Cover the live terminals of a pump motor. Heights are from the box rim, in mm.
- Box: 83 square, corners 3 radius, four M4 threads on a 70.5 square.
- Gasket: sides 3.75 wide, a 12.75 square land in each corner, 1.2 thick when clamped.
- Terminal studs reach 15 high; wires need at least 10 more above them.
- Screws: M4 × 12 with 8 mm heads, at least 6 mm in the thread.
- A rating plate, 70 square and 0.5 thick with 7 mm corner notches, is glued on top and should lie flush.
- Splashed outdoors; mustn't feed a fire. 4,000 a year.

Flame-retardant ABS insulates the terminals, and injection moulding gives every detail in one piece.

The lid is 28 mm high. Inside it is 25.3 mm deep, which leaves 11.5 mm above the studs. The rim must be 3.75 mm wide to press on the whole gasket, but walls that thick would sink as they cool. From 5 mm up, each side is therefore sunk inward, which brings the wall down to about 2 mm. Nine small tapering ribs stand in each sunken panel.

The screws go down 8.6 mm wells in the corners to a 4 mm floor, so a 12 mm screw reaches 6.8 mm into the box. A 0.5 mm recess on top takes the rating plate, with 0.3 mm of play all round. Outside draft is 1° and inside draft 2°.

The model, in build123d:

```python
"""Terminal box lid. Z = 0 is the lid's own rim, 1.2 above the box rim once the gasket is clamped."""

from build123d import *

BOX_W = 83
LID_PITCH = 70.5
LID_H = 28
LID_WALL = 2.2
LID_FLOOR = 4
LID_RIM = 3.75
LID_POST_R = 6.5
LID_FILLET = 1.2
LID_RIBS, LID_RIB_PITCH = 9, 4.8
LABEL_W, LABEL_T, LABEL_NOTCH = 70, 0.5, 7
LID_SCREWS = [(i * LID_PITCH / 2, j * LID_PITCH / 2) for i, j in ((-1, -1), (1, -1), (1, 1), (-1, 1))]
CUT = Mode.SUBTRACT


def outline(points, plane=Plane.XY):
    """A polygon; a third number rounds that corner."""
    with BuildSketch(plane) as sketch:
        with BuildLine():
            Polyline([p[:2] for p in points], close=True)
        make_face()
        for u, v, radius in (p for p in points if len(p) == 3):
            fillet(sketch.vertices().sort_by_distance((u, v, 0))[0], radius)
    return sketch.sketch


def drill(plane, places, diameter, depth, taper=0):
    """Holes that go in against the plane's normal."""
    with BuildSketch(plane) as holes:
        with Locations(*places):
            Circle(diameter / 2)
    extrude(holes.sketch, -depth, taper=taper, mode=CUT)


def lid_opening():
    with BuildSketch() as sketch:
        Rectangle(BOX_W - 2 * LID_RIM, BOX_W - 2 * LID_RIM)
        with GridLocations(LID_PITCH + 7, LID_PITCH + 7, 2, 2):
            RectangleRounded(2 * LID_POST_R + 7, 2 * LID_POST_R + 7, LID_POST_R, mode=CUT)
    return sketch.sketch


def label_outline(margin=0.0):
    with BuildSketch() as sketch:
        Rectangle(LABEL_W + 2 * margin, LABEL_W + 2 * margin)
        with GridLocations(LABEL_W + 2 * margin, LABEL_W + 2 * margin, 2, 2):
            Rectangle(2 * LABEL_NOTCH, 2 * LABEL_NOTCH, mode=CUT)
        fillet(sketch.vertices(), 1.5)
    return sketch.sketch


def lid_room():
    with BuildPart() as room:
        extrude(lid_opening(), LID_H - LID_WALL - LABEL_T, taper=2)
        corners = room.edges().filter_by_position(Axis.Z, 1, LID_H / 2).sort_by_distance((0, 0, 0))[-8:]
        fillet(corners + room.faces().sort_by(Axis.Z)[-1].edges(), LID_FILLET)
    return room.part


panel = BOX_W / 2 - 1.6
with BuildPart() as recess:  # a sunken panel with tapering ribs
    extrude(outline([(panel, -24), (panel + 4, -24), (panel + 4, 24), (panel, 24)], Plane.XY.offset(5)), LID_H, taper=-3)
    with Locations((panel - 1.5, 0, 4)), GridLocations(0, LID_RIB_PITCH, 1, LID_RIBS):
        Wedge(2.9, 17, 2, 0, 0.4, 0.5, 1.6, rotation=(90, 0, 0), align=(Align.MIN, Align.MIN, Align.CENTER), mode=CUT)
with BuildPart() as lid:
    with BuildSketch():
        RectangleRounded(BOX_W, BOX_W, 3)
    extrude(amount=LID_H, taper=1)
    fillet(lid.edges().group_by(Axis.Z)[-1], 0.8)
    with PolarLocations(0, 4):
        add(recess.part, mode=CUT)
    add(lid_room(), mode=CUT)
    extrude(Pos(Z=LID_H) * label_outline(0.3), -LABEL_T, mode=CUT)
    with BuildSketch(Plane.XY.offset(LID_FLOOR)):
        with Locations(*LID_SCREWS):
            Circle(4.3)
    extrude(amount=LID_H, taper=-0.6, mode=CUT)
    drill(Plane.XY.offset(LID_FLOOR), LID_SCREWS, 5, LID_FLOOR, taper=1)

result = lid.part
```
